- Holds two live copper pillars, through which a mobile robot charges at 48 V and 20 A, and takes the charger's push to the steel floor plate.
- Datum: floor plate's top, on the centreline, below the pillars' shoulders; x runs backward.
- Pillars: axes at y ±32, z 43. Each is 12 mm thick in front of its shoulder at x = 0, and 9 mm behind it for 13.5 mm. Its end must stand free for a cable lug.
- Floor plate: two M6 threads at x 22, y ±16. Beyond x = 36 the plate is only 98 mm wide.
- Push: 50 N backward on each pillar at every docking.
- Indoors, dry. 50 a year.

The pillars are live and the floor is steel, so the post itself should insulate. PA12 does, and printing gives wall, foot and ribs in one piece without a tool for 50 a year.

The wall is 12 mm thick and 90 mm wide. The pillars' shoulders bear on its front, and their ends stand 1.5 mm out behind, so the lug is clamped against copper and not against plastic. The holes are 9.3 mm, which leaves room for glue.

Both pushes together bend the wall by 100 N x 33 mm above the foot: 3,300 / 2,160 mm³ = 1.5 MPa, little for PA12 even over years.

The foot is 10 mm thick and runs back to x = 42, because the push tips the post backward. About that heel the screws have a 20 mm lever and hold some 215 N together. Three ribs, 4 mm thick, join foot and wall and leave the screw heads free between them.

The model, in build123d:

```python
"""Contact post. Takes the dock's push to the floor plate.

Here x runs forward, against the brief's; the brief's datum lies at x = 358, z = 52.
"""

import math
from build123d import *

CLEAR = {2.5: 2.9, 3: 3.4, 4: 4.5, 5: 5.5, 6: 6.6, 8: 9}
FLOOR_TOP = 52
DOCK_Z = 103
DOCK_X = 388
CONTACT_Y = 32
PILLAR, CONTACT_POST, CONTACT_FOOT = (12, 9), (346, 358), (316, 90, 10)  # each contact is screwed to a copper pillar, in a post on the floor plate
SUB = Mode.SUBTRACT
UP = (Align.CENTER, Align.CENTER, Align.MIN)


def frame(origin, z, x=None):
    return Plane(origin, x_dir=x, z_dir=z).location


def up(z):
    return Pos(0, 0, z)


def grid(xs, ys, z=0, flip=False):
    return [Pos(x, y, z) * Rot(180 * flip, 0, 0) for x in xs for y in ys]


def both(v):
    return (-v, v)


def rod(d, z0, z1, mode=Mode.ADD):
    with Locations(up(min(z0, z1))):
        Cylinder(d / 2, abs(z1 - z0), align=UP, mode=mode)


def block(xs, ys, zs, mode=Mode.ADD, r=0):
    with BuildPart(mode=Mode.PRIVATE) as piece:
        with Locations((sum(xs) / 2, sum(ys) / 2, sum(zs) / 2)):
            Box(*(abs(b - a) for a, b in (xs, ys, zs)))
        if r:
            fillet(piece.edges().filter_by(Axis.Z), r)
    add(piece.part, mode=mode)


def outline(points):
    """A face in XY through points (x, y) or (x, y, corner radius)."""
    face = Face(Wire.make_polygon([p[:2] for p in points]))
    for x, y, r in (p for p in points if len(p) > 2):
        face = face.fillet_2d(r, [min(face.vertices(), key=lambda v: math.hypot(v.X - x, v.Y - y))])
    return face


def post_screw_places(z):
    return grid([CONTACT_POST[0] - 10], both(CONTACT_Y / 2), z)


DOCK_AT = frame((DOCK_X, 0, DOCK_Z), (1, 0, 0), (0, 1, 0))
CONTACTS = [DOCK_AT * Pos(x, -8, 1) for x in both(CONTACT_Y)]
PILLAR_STEP, PILLAR_END = (x - CONTACTS[0].position.X for x in (CONTACT_POST[1], CONTACT_POST[0] - 1.5))

(back, face), (heel, width, t), top = CONTACT_POST, CONTACT_FOOT, CONTACTS[0].position.Z + 10
with BuildPart() as post:
    block((heel, face), both(width / 2), (FLOOR_TOP, FLOOR_TOP + t))
    block(CONTACT_POST, both(width / 2), (FLOOR_TOP, top))
    for y in (2 - width / 2, 0, width / 2 - 2):
        extrude(Plane.XZ.offset(y) * outline([(heel, FLOOR_TOP + t), (back, FLOOR_TOP + t), (back, top)]), 2, both=True)
    with Locations(*CONTACTS):
        rod(PILLAR[1] + 0.3, PILLAR_STEP, PILLAR_END, SUB)
    with Locations(*post_screw_places(FLOOR_TOP)):
        rod(CLEAR[6], 0, t, SUB)

result = post.part
```
